If someone lifts an 8 kg power tool by its mains cord, the 80 N must end at this part and not at the terminals. It presses a 10 mm rubber cord against a rib of the half shell that reaches to 4.4 mm from the cord's axis. On either side of the cord, 9 mm from its axis, the shell has a boss for a 2.9 mm tapping screw, whose top lies 0.5 mm beyond the axis on the shell's side; the other half shell closes 11 mm from the axis, screw heads included. Each of the 2,000 tools a year takes one.

The clamp has to squeeze the sheath hard enough to hold 80 N, yet not crush the cores, however firmly the screws are driven. So it is a bridge with two legs that seat on the shell's bosses, and the legs fix the squeeze.

The bar is 2.5 mm thick and its underside just touches the 10 mm cord. A blunt ridge, 0.6 mm high, bites into the sheath from this side, as the rib does from the other.

The legs are 18 mm apart and 5.8 mm across at their feet, which leaves the cord about 1 mm a side. Each has a 3.2 mm hole for its screw. The flat back lies 7.5 mm from the cord's axis, so the 2.4 mm screw heads stay inside the 11 mm.

I mould it in glass-filled PA6. It is stiff, and it insulates if the sheath is ever worn through. The mould parts on the flat back and needs no slide.

The part in build123d (millimetres):

```python
"""Cord clamp. Its flat back lies on z = 0 and its legs point to -z; the cord runs along y, with its axis at x = 0, z = -7.5."""

import math
from build123d import *

DRAFT = 1
RIB_DRAFT = 0.6
ROOT_R = 0.6
CORD_CLAMP_SPAN, CORD_CLAMP_W, CORD_CLAMP_T, CORD_CLAMP_H, CORD_BITE = 18, 7.6, 2.5, 8, 0.6
X, Y, Z = Vector(1, 0, 0), Vector(0, 1, 0), Vector(0, 0, 1)
CUT = Mode.SUBTRACT
FROM_FACE = (Align.CENTER, Align.CENTER, Align.MIN)


def sin(angle):
    return math.sin(math.radians(angle))


def tan(angle):
    return math.tan(math.radians(angle))


def facing(at, way):
    """A place whose z points along way."""
    way = Vector(way)
    return Plane(at, x_dir=Y if abs(way.X) > 0.999 else X - way * way.X, z_dir=way).location


def outline(plane, corners):
    """A face from corners (u, v) or (u, v, radius)."""
    spots = [plane.from_local_coords((c[0], c[1], 0)) for c in corners]
    ends = []
    for k, (corner, spot) in enumerate(zip(corners, spots)):
        if len(corner) < 3:
            ends.append((spot, None, spot))
            continue
        back, ahead = (spots[k - 1] - spot).normalized(), (spots[(k + 1) % len(spots)] - spot).normalized()
        half = back.get_angle(ahead) / 2
        leg, rise = corner[2] / tan(half), corner[2] / sin(half) - corner[2]
        ends.append((spot + back * leg, spot + (back + ahead).normalized() * rise, spot + ahead * leg))
    edges = []
    for k, (start, middle, end) in enumerate(ends):
        if (start - ends[k - 1][2]).length > 1e-6:
            edges.append(Edge.make_line(ends[k - 1][2], start))
        if middle is not None:
            edges.append(Edge.make_three_point_arc(start, middle, end))
    return Face(Wire(edges))


def slot(plane, a, b, width):
    """A slot whose round ends are centred on a and b."""
    a, b = Vector(*a), Vector(*b)
    along = (b - a).normalized() * (width / 2)
    side = Z.cross(along)
    return outline(plane, [(p.X, p.Y, width / 2) for p in (a - along - side, b + along - side, b + along + side, a - along + side)])


def drafted(face, run, draft=DRAFT):
    """A prism along run that widens by draft degrees a side."""
    return Solid.extrude_taper(face, run, -draft)


def bosses(places, way, d, length, draft=0, mode=Mode.ADD):
    """Round bosses from each place along way; they widen by draft degrees a side."""
    with Locations(*[facing(at, way) for at in places]):
        if draft:
            Cone(d / 2, d / 2 + length * tan(draft), length, align=FROM_FACE, mode=mode)
        else:
            Cylinder(d / 2, length, align=FROM_FACE, mode=mode)


def holes(places, way, d, depth, draft=0):
    bosses(places, way, d, depth, draft, CUT)


def inside_corners(part, sharper=40):
    """The edges at which the faces of a part meet in a hollow corner."""
    seen, corners = {}, ShapeList()
    for face in part.faces():
        for edge in face.edges():
            normal = face.normal_at(edge @ 0.5)
            if edge in seen and seen[edge].cross(normal).dot(edge % 0.5) > 0 and seen[edge].get_angle(normal) > sharper:
                corners.append(edge)
            seen[edge] = normal
    return corners


ends = [(side * CORD_CLAMP_SPAN / 2, 0) for side in (-1, 1)]
with BuildPart() as clamp:
    add(drafted(slot(Plane.XY, *ends, CORD_CLAMP_W), -Z * CORD_CLAMP_T, -DRAFT))
    bosses([(x, 0, -CORD_CLAMP_H) for x, _ in ends], Z, 5.8, 6, DRAFT)
    add(drafted(slot(Plane.XY.offset(-CORD_CLAMP_T), (-3.5, 0), (3.5, 0), 2.2), -Z * CORD_BITE, -30))  # bites the sheath
    fillet(inside_corners(clamp.part), ROOT_R)
    holes([(x, 0, 0) for x, _ in ends], -Z, 3.2, 10, RIB_DRAFT)

result = clamp.part
```
